Inside a robot joint, a small solenoid holds the brake pin down. It needs a mount between the motor and the circuit board, 4,000 a year. Positions are by radius and angle round the joint's axis.

- Three hexagon posts, 4.5 mm across flats, at radius 38, at 56°, 180° and 304°. M2.5 studs of the next posts pass through the mount and clamp it.
- Solenoid: 10 mm body, 7 g, with a threaded nose M6 × 0.5, 3.5 mm long. Its axis is at radius 33.2, 130°. It pushes with 1.2 N.
- An encoder ring 30 mm across is already on the shaft when the mount goes in over it.
- The housing's inside radius is 41.7 mm.
- Wires pass along the wall at 0° and 230°, in bundles up to 4 mm wide, centred at radius 39.5. A brake star of 30.7 mm radius spins just below, its top 2 mm under the mount, and must not reach them.

With 1.2 N to carry, a flat plate is enough. It is cut by laser from 1.5 mm galvanised steel, and one hole is tapped. Steel gives the solenoid's fine thread three firm turns in that thickness, so no nut is needed.

The disc is 82.4 mm across, about 0.5 mm clear of the housing all round. The middle hole is 32 mm, so the plate drops over the 30 mm encoder ring with 1 mm to spare.

Two notches, 9 mm wide, let the wires past. They are cut in only to radius 37.3, so the plate keeps the wires 6.6 mm outside the star's tips. Their corners are rounded by 2 mm.

The three stud holes are 2.7 mm. That close fit on M2.5 studs places the solenoid over the pin. It need not be exact, as the solenoid only pushes and is not joined to the pin.

A 0.5 mm washer goes under the solenoid's body. Without it the nose stands 2 mm out below the plate, level with the star's top, and can rub, as it overlaps the tips by 0.5 mm. With it the nose stands out 1.5 mm and clears the star by 0.5 mm, and the thread keeps its three turns. The pin's travel moves up by as much: held down, the pin stays 0.5 mm below the star, and risen, it still catches 1 mm of the star's 1.5 mm thickness.

The model, in CadQuery:

```python
"""Large carrier plate."""

import math
import cadquery as cq

POST_ANGLES, BRAKE_ANGLE, LEAD_ANGLE = (56, 180, 304), 130, 230
POST_THREAD = 2.5
CARRIER_T = 1.5
SOLENOID_THREAD = 6


def polar(r, degrees):
    return r * math.cos(math.radians(degrees)), r * math.sin(math.radians(degrees))


class Size:
    """One size of joint module. Z is the joint's axis, toward the cap; X runs out of the side port."""

    def __init__(s, r, stator, tube_d):
        s.r = r  # outside radius
        s.stator = stator  # radius, core length, end winding
        s.tube_d = tube_d
        s.stator_r, s.tube_r = s.stator[0], s.tube_d / 2
        s.board_r, s.post_r, s.way_r = s.r - 3.8, s.r - 7, s.r - 6.7
        s.pin_r = s.stator_r + 3.2
        s.motor_ring_r = s.tube_r + 8


LARGE = Size(r=45, stator=(30, 16, 4), tube_d=14)


def notched_disc(s, notch_r, thickness):
    """Outline of carrier plate and drive board: post holes, and notches for the trunk wires and the motor's leads."""
    disc = (
        cq.Workplane("XY")
        .circle(s.board_r)
        .pushPoints([polar(s.post_r, a) for a in POST_ANGLES])
        .circle(POST_THREAD / 2 + 0.1)
        .extrude(thickness)
    )
    notch = (
        cq.Workplane("XY")
        .box(10, 9, thickness, centered=(True, True, False))
        .edges("|Z")
        .fillet(2)
        .translate((notch_r + 5, 0, 0))
    )
    for a in (0, LEAD_ANGLE):
        disc = disc.cut(notch.rotate((0, 0, 0), (0, 0, 1), a))
    return disc


def carrier_plate_holes(s):
    """The solenoid's thread; a 0.5 mm washer under its body keeps the nose off the brake star."""
    return cq.Workplane("XY").pushPoints([polar(s.pin_r, BRAKE_ANGLE)]).circle(SOLENOID_THREAD / 2).extrude(CARRIER_T)


def make_carrier_plate(s):
    plate = notched_disc(s, s.way_r - 1, CARRIER_T)  # its shallow notches keep the wires 6.6 mm off the star
    bore = cq.Workplane("XY").circle(s.motor_ring_r + 1).extrude(CARRIER_T)
    return plate.cut(bore).cut(carrier_plate_holes(s))


result = make_carrier_plate(LARGE)
```
